A 3 m mower hangs from a box-shaped aluminium bracket that rolls on the carrier's neck. We still lack the bracket's rear plate.

Zero is the neck's axis and the rear face of the bracket's front plate. A hub of 120 mm outside lies on the axis and reaches 121 mm back. Two tubes of 60 mm lie 140 mm either side at the same height. They start at the front plate and run 214 mm back. The bracket's side plates, 8 mm thick with outer faces at 180 mm, end 101 mm back and reach from 40 mm below the axis to 190 above. Lugs on the carrier begin 140 mm back.

At full roll, 15 degrees, one tube hits a rubber stop above it, 182 mm back. The tube then stands 140 x cos 15 = 135 mm aside, so the stop pushes it down with 3 kN m / 0.135 m = 22.2 kN. Everything is to be joined for good. Outdoors; 40 a year.

The plate closes the box and gives hub and tubes a second support. Without it each tube would hang from the front plate alone, with the stop's force 182 mm out.

It sits on the ends of the side plates, so its middle is 105 mm back. By leverage it takes 22.2 x 182 / 105 = 38.5 kN from a tube. In 8 mm plate that presses on the hole with 38,500 / (60 x 8) = 80 MPa. This is close to the roughly 90 MPa that 5052 keeps beside a weld, so 8 mm is not generous.

The plate is 360 mm wide and reaches from 80 mm below the axis to 190 above, with its lower corners cut off. The holes are 120.4 and 60.2 mm, so hub and tubes slide in before welding. A 240 x 65 mm window lies above the hub.

5052 matches the rest of the bracket and welds well. The plate is laser-cut and stays bare.

CAD program (build123d, mm):

```python
"""Bracket back.

x points to the rear and z up; the neck's axis lies at y = 0, z = 370, and the front plate's rear face at x = -649.
"""

from functools import cache
from build123d import *

COUPLING_Z = 370
ROLL_PIN_Y = 140
ROLL_PIN_D = 60
BRACKET_HALF, BRACKET_T, BRACKET_X, BRACKET_BACK, SIDE_T = 180, 6, -655, -540, 8
X, Y, Z = Vector(1, 0, 0), Vector(0, 1, 0), Vector(0, 0, 1)
SIDES = (-1, 1)
CUT = Mode.SUBTRACT
LOW = (Align.CENTER, Align.CENTER, Align.MIN)


def at(x, y, z, way=Z, across=None):
    """A place whose own z points along way; a screw's head lies on that side."""
    way = Vector(way).normalized()
    if across is None:
        across = Y if abs(way.X) > 0.99 else X - way * way.X
    return Plane((x, y, z), x_dir=across, z_dir=way).location


def moved(places, dz):
    return [place * Pos(0, 0, dz) for place in places]


def across_x(x):
    """Sketches in (y, z) that grow toward +x."""
    return Plane.YZ.offset(x)


def rectangle(x0, x1, y0, y1):
    return [(x0, y0), (x1, y0), (x1, y1), (x0, y1)]


def slab(plane, outline, t, r=0, mode=Mode.ADD):
    with BuildSketch(plane) as sketch:
        Polygon(*outline, align=None)
        if r:
            fillet(sketch.vertices(), r)
    extrude(sketch.sketch, t, dir=plane.z_dir, mode=mode)


def rounds(places, d, z0, z1, mode=Mode.ADD):
    with Locations(*moved(places, min(z0, z1))):
        Cylinder(d / 2, abs(z1 - z0), align=LOW, mode=mode)


def holes(places, d, depth, start=-1):
    """Holes under places, down to depth."""
    rounds(places, d, -start, -depth, CUT)


ROLL_PINS = [at(BRACKET_X + BRACKET_T, s * ROLL_PIN_Y, COUPLING_Z, X) for s in SIDES]  # each is welded to both plates of the bracket


@cache
def make_bracket_back():
    foot = COUPLING_Z - 80
    half = [(BRACKET_HALF, 560), (BRACKET_HALF, foot + 30), (BRACKET_HALF - 40, foot)]
    with BuildPart() as back:
        slab(across_x(BRACKET_BACK - SIDE_T), half + [(-y, z) for y, z in reversed(half)], SIDE_T)
        holes([at(BRACKET_BACK, 0, COUPLING_Z, X)], 120.4, SIDE_T)
        rounds(ROLL_PINS, ROLL_PIN_D + 0.2, 0, BRACKET_BACK - BRACKET_X, CUT)
        slab(across_x(BRACKET_BACK - SIDE_T), rectangle(-120, 120, 460, 525), SIDE_T, 20, CUT)
    return back.part


result = make_bracket_back()
```
